A ball screw pulls a carriage outward, and this pedestal holds the screw's outer end. We build 80 a year.

- The screw's axis is 62 mm above a steel table 24.5 mm thick, which can be drilled and reached from both sides.
- Pull on the screw: up to 12.5 kN toward the carriage. Push: up to 0.8 kN.
- Journal: 20 mm in diameter and 38 mm long from its shoulder, the last 13 mm threaded for a lock nut 9.6 mm long.
- Bearings: a 6904 (37 mm outside, 9 mm wide) against the shoulder, and a 51104 thrust bearing (35 mm outside, 10 mm high) backed by a 3 mm sleeve.
- At the end of its travel the carriage comes up to the shoulder's plane, so nothing may stand inboard of it.
- Free width: 105 mm to each side of the axis.
- This part alone sets the screw's position.

Bearings, sleeve and nut use 31.6 of the journal's 38 mm, which leaves 6.4 mm. A 1 mm spacer and a 4 mm web between the bearings fit. The pull bends the web at its root by about 6 x 12,500 x 4.25 / (π x 36 x 4²) = 176 MPa, so the part is milled from C45. The 6904's seat and the sole are cut in one set-up.

The pedestal is only 22 mm thick, and 12.5 kN at 62 mm tips it with 775 N m. Two M10 screws at 40 kN each, 11 mm from the edge, resist 880 N m, which is too close. Two M12 screws from below at 50 kN each bring that to 1,980 N m. They enter the 60 mm wide column; the M10s stand on a foot 116 mm wide.

Two reamed 8 mm holes in the sole take pins that place it.

CAD program (CadQuery, mm):

```python
"""Screw support. Lies on its outer face."""

import math
import cadquery as cq

PITCH = {3: 0.5, 4: 0.7, 5: 0.8, 6: 1, 8: 1.25, 10: 1.5, 12: 1.75, 16: 2}
TAP_DRILL = {3: 2.5, 4: 3.3, 5: 4.2, 6: 5, 8: 6.8, 10: 8.5, 12: 10.2, 16: 14}
CLEAR = {3: 3.4, 4: 4.5, 5: 5.5, 6: 6.6, 8: 9, 10: 11, 12: 13}
COUNTERBORE = {5: 9.5, 6: 11, 8: 14.5, 10: 17.5, 12: 19}
DRILL_POINT = 140
TAP_RUN_OUT = 3  # pitches of drilled hole under a blind thread
CHIP_ROOM = 2
LEAD_IN = 0.5
DOWEL_D = 8
DOWEL_DEPTH = 16
M10_SINK = 10.2
SCREW_Z = 62
SUPPORT_T = 22
SUPPORT_W = 60
SUPPORT_H = 90
SUPPORT_CHAMFER = 4
SUPPORT_FOOT_W, SUPPORT_FOOT_H, SUPPORT_SCREW_Y = 116, 18, 46
SUPPORT_ANCHOR_Y, SUPPORT_ANCHOR_THREAD = 20, 18  # M12 from under the table, against the pull's tipping moment
SUPPORT_DOWEL_Y, SUPPORT_WEB, SUPPORT_THROAT = 6, 4, 21
BEARING_D = 37
BEARING_B = 9
SPACER_T = 1
BEARING_SEAT = BEARING_D - 0.02  # N7
THRUST_SEAT = 36
THRUST_AT = BEARING_B + SPACER_T + SUPPORT_WEB


def point_length(d):
    return d / 2 / math.tan(math.radians(DRILL_POINT / 2))


def drilled(mouth, d, start, depth):
    """A drilled hole along -z, opened out to the mouth profile above start."""
    profile = [(0, 0), *mouth, (d / 2, -start), (d / 2, -depth), (0, -depth - point_length(d))]
    return cq.Workplane("XZ").polyline(profile).close().revolve(360, (0, 0), (0, 1)).val()


def tapped(m, depth):
    mouth = [(m / 2, 0), (m / 2, -depth)]
    return drilled(mouth, TAP_DRILL[m], depth, depth + TAP_RUN_OUT * PITCH[m])


def reamed(d, depth, chip_room=CHIP_ROOM):
    mouth = [(d / 2 + LEAD_IN, 0), (d / 2, -LEAD_IN), (d / 2, -depth)]
    return drilled(mouth, d - 0.2, depth, depth + chip_room)


def support_outline():
    w, foot = SUPPORT_W / 2, SUPPORT_FOOT_W / 2
    half = [(foot, 0), (foot, SUPPORT_FOOT_H), (w, SUPPORT_FOOT_H), (w, SUPPORT_H - SUPPORT_CHAMFER), (w - SUPPORT_CHAMFER, SUPPORT_H)]
    return half + [(-x, y) for x, y in half[::-1]]


support = cq.Workplane("XY").polyline(support_outline()).close().extrude(SUPPORT_T)

# bearing seat, throat and thrust seat
support = (
    support.copyWorkplane(cq.Workplane("XY", origin=(0, SCREW_Z, SUPPORT_T)))
    .cboreHole(SUPPORT_THROAT, BEARING_SEAT, BEARING_B + SPACER_T)
    .copyWorkplane(cq.Workplane("XY", origin=(0, SCREW_Z, 0)))
    .circle(THRUST_SEAT / 2)
    .cutBlind(SUPPORT_T - THRUST_AT)
)
support = support.faces("<Z or >Z").edges("%CIRCLE").chamfer(LEAD_IN)

# screws down through the foot
support = (
    support.copyWorkplane(cq.Workplane("ZX", origin=(0, SUPPORT_FOOT_H, SUPPORT_T / 2)))
    .pushPoints([(0, -SUPPORT_SCREW_Y), (0, SUPPORT_SCREW_Y)])
    .cboreHole(CLEAR[10], COUNTERBORE[10], M10_SINK)
)

# dowels and anchors from below
underside = cq.Workplane("XZ", origin=(0, 0, SUPPORT_T / 2))
dowel_hole = reamed(DOWEL_D, DOWEL_DEPTH)
anchor_hole = tapped(12, SUPPORT_ANCHOR_THREAD)
support = (
    support.copyWorkplane(underside)
    .pushPoints([(-SUPPORT_DOWEL_Y, 0), (SUPPORT_DOWEL_Y, 0)])
    .cutEach(lambda loc: dowel_hole.moved(loc), True)
    .copyWorkplane(underside)
    .pushPoints([(-SUPPORT_ANCHOR_Y, 0), (SUPPORT_ANCHOR_Y, 0)])
    .cutEach(lambda loc: anchor_hole.moved(loc), True)
)

result = support
```
